This gear turns the ring table of a welding cell, which starts and stops at every step.

It meshes with an internal ring gear: module 6, 240 teeth, 20 degree pressure angle. The axes are 624 mm apart, and the ring can be shifted a little to set the mesh. The gear sits on a gearbox shaft 40 mm in diameter with a 12 mm wide key, 48 mm long, that stands 3 mm proud of the shaft. From the shaft's shoulder, the ring's teeth run from 1 to 51 mm and the shaft ends at 55 mm. An end washer must clamp the gear against the shoulder.

The table's drive gives 1,900 N m at the ring in normal work and 5,400 N m at its peak. Grease, with some dust. 40 a year.

The centre distance fixes the tooth count: 240 - 2 x 624 / 6 = 32 teeth. The gear is 56 mm long, so it covers the ring's whole face and stands 1 mm past the shaft's end, which lets the washer clamp it.

The peak makes 5,400 / 0.72 = 7.5 kN at the teeth. Over a 50 mm face that is about 70 MPa at the root. The key is the harder case. The pinion then carries 720 N m, and the keyway's side is pressed with about 250 MPa, more than the yield of mild steel. So it is 42CrMo4.

The blank is turned and bored, the keyway broached and the teeth hobbed. At 40 a year this needs no special tooling. The teeth are cut 0.3 mm thin for running clearance, and the keyway reaches 23.3 mm from the axis, 0.3 mm clear of the key's top.

CAD program (CadQuery, mm):

```python
"""Table pinion."""

import math
import cadquery as cq


def polar(r, angle):
    return r * math.cos(math.radians(angle)), r * math.sin(math.radians(angle))


RING_MODULE = 6
PINION_TEETH = 32
GEARBOX_SHAFT = (40, 88)
PINION_W = 56
KEY = (12, 3.3)


def involute_gear(module, teeth, backlash):
    """A 20 degree spur gear's outline, with a tooth on +x."""
    pitch_r = module * teeth / 2
    base, root, tip = pitch_r * math.cos(math.radians(20)), pitch_r - 1.25 * module, pitch_r + module
    roll = lambda r: math.degrees(math.tan(a := math.acos(min(base / r, 1))) - a)
    half = lambda r: 90 / teeth - math.degrees(backlash / 2 / pitch_r) + roll(pitch_r) - roll(r)
    low, blend = max(base, root + 0.4 * module), math.degrees(0.3 * module / root)  # the hob leaves a fillet at the root
    mid, fillet_r = (low + tip) / 2, root + 0.3 * (low - root)
    gear = cq.Workplane("XY").moveTo(*polar(root, -half(low) - blend))
    for k in range(teeth):
        a = 360 * k / teeth
        if k:
            gear = gear.lineTo(*polar(root, a - half(low) - blend))
        gear = (
            gear.threePointArc(polar(fillet_r, a - half(low) - 0.35 * blend), polar(low, a - half(low)))
            .threePointArc(polar(mid, a - half(mid)), polar(tip, a - half(tip)))
            .lineTo(*polar(tip, a + half(tip)))
            .threePointArc(polar(mid, a + half(mid)), polar(low, a + half(low)))
            .threePointArc(polar(fillet_r, a + half(low) + 0.35 * blend), polar(root, a + half(low) + blend))
        )
    return gear.close()


RING_BACKLASH = 0.3

bore = cq.Workplane("XY").circle(GEARBOX_SHAFT[0] / 2).extrude(PINION_W)
keyway = cq.Workplane("XY").box(GEARBOX_SHAFT[0] / 2 + KEY[1], KEY[0], PINION_W, centered=(False, True, False))

result = (
    involute_gear(RING_MODULE, PINION_TEETH, RING_BACKLASH)
    .extrude(PINION_W)
    .cut(bore)
    .faces("|Z")
    .edges(cq.selectors.BoxSelector((-1, -1, -1), (1, 1, PINION_W + 1)))
    .chamfer(1)
    .cut(keyway)
)
```
